An underwater vehicle has a guard ring of 42 mm tube round its thruster deck, and this post ties the ring to the top rail above. The rail is a 45 mm square section, parallel to the ring's tube and in the same upright plane; its underside is 522 mm above the ring's centre line. In that plane the post leans 10° from plumb. At worst the vehicle drives into an obstacle that meets the post at mid-length, with 4.1 kN of thrust behind it. It works in sea water down to 500 m, and both neighbours are welded aluminium. We need 48 a year.

Both neighbours are welded, so the post is a length of 6061-T6 tube, sawn and coped in a jig. A diameter of 42 mm matches the ring and stays within the rail's 45 mm width.

With a 6 mm wall the section modulus is 5,380 mm³. Held at both ends over 530 mm, the 4.1 kN gives 272 N m and about 50 MPa.

The lower end is cut with a hole saw to the ring's 42 mm, so the weld runs round a close joint. The upper end is mitred 10° to lie flat on the rail. An 8 mm hole near each end, on the same side, lets the post flood and vent. Its buoyancy then doesn't depend on tight welds.

The part in CadQuery (millimetres):

```python
"""Guard post. Along z from the ring's centre line; the ring and the rail cross it at its lean."""

from math import cos, radians, tan
import cadquery as cq

TOP_Z = 1765
WALL = 6  # the same as in the ring and the rail
RING_Z = 1243
RING_D = 42
COPE_SHORT = 11
GUARD_LEAN = 10
GUARD = (TOP_Z - RING_Z) / cos(radians(GUARD_LEAN))
DRAIN = 8  # box sections and posts flood from below and vent at the top, the guard ring is welded shut


def level(height, x):
    """A point, as (x, z), on the leaning level at a height above the ring's centre line."""
    return x, height / cos(radians(GUARD_LEAN)) + x * tan(radians(GUARD_LEAN))


between_levels = (
    cq.Workplane("XZ")
    .polyline([
        level(COPE_SHORT, -RING_D),
        level(COPE_SHORT, RING_D),
        level(TOP_Z - RING_Z, RING_D),
        level(TOP_Z - RING_Z, -RING_D),
    ])
    .close()
    .extrude(RING_D, both=True)
)

ring = (
    cq.Workplane("YZ")
    .circle(RING_D / 2)
    .extrude(RING_D, both=True)
    .rotate((0, 0, 0), (0, 1, 0), -GUARD_LEAN)
)

guard_holes = (
    cq.Workplane("YZ", origin=(-RING_D, 0, 0))
    .pushPoints([(0, z) for z in (60, GUARD - 50)])
    .circle(DRAIN / 2)
    .extrude(RING_D)
)

post = (
    cq.Workplane("XY")
    .circle(RING_D / 2)
    .circle(RING_D / 2 - WALL)
    .extrude(GUARD + RING_D)
    .intersect(between_levels)
    .cut(ring)
    .cut(guard_holes)
)

result = post
```
